An emergency stop button and a start button sit 50 apart on a robot's thin steel guard, 1.52 thick. When someone strikes the stop button with 200 N the guard must not dent, so this part backs it up from inside. Both buttons are 22 mm units with M22 threads, 14 long behind the guard's face, and panel nuts 26 across flats and 4 high. Below the buttons, an inward flange of the guard begins 50 under their centre line; nothing limits the part sideways or upward within 100. The space is dry but can be damp in winter. There is a pair of buttons at each end of the robot, so 800 a year are needed.

The blow has to spread over more of the guard than a nut covers. I back it with a flat plate of 3.04 mm S235, 120 x 64. Twice the guard's thickness makes it eight times as stiff in bending, and its edge reaches 35 beyond the buttons' centres sideways and 32 up and down, still 18 clear of the flange.

Two 22.5 holes, 50 apart, put it on both buttons, so it can't turn. The panel nuts clamp it against the guard and it needs no screws or welds of its own. Guard, plate and nut together take 8.6 of the 14 mm thread.

The corners are rounded to 10, so that none digs into the thin sheet when the plate is pressed. It is laser cut, tumbled to take off the sharp edges, and zinc plated against damp.

CAD program (build123d, mm):

```python
"""Button plate. Spreads a blow on the stop button over the guard's thin plate."""

from build123d import *

SHEET = 3.04
BUTTON_Y = 25
BUTTON_D = 22
BUTTON_PLATE = (120, 64)
BOTH = (1, -1)


def grid(dx, dy, x=0, y=0):
    """The corners of a rectangle about x, y; two points if one side is 0."""
    return list(dict.fromkeys((x + i * dx / 2, y + j * dy / 2) for i in BOTH for j in BOTH))


def holes(plane, points, d, depth):
    """Holes into the part being built, from the plane inward."""
    with Locations(*(plane.location * Pos(*p) for p in points)):
        Hole(d / 2, depth)


def level(z):
    return Plane.XY.offset(z)


with BuildPart() as plate:
    with BuildSketch():
        RectangleRounded(*BUTTON_PLATE, 10)
    extrude(amount=SHEET)
    holes(level(SHEET), grid(2 * BUTTON_Y, 0), BUTTON_D + 0.5, SHEET)

result = plate.part
```
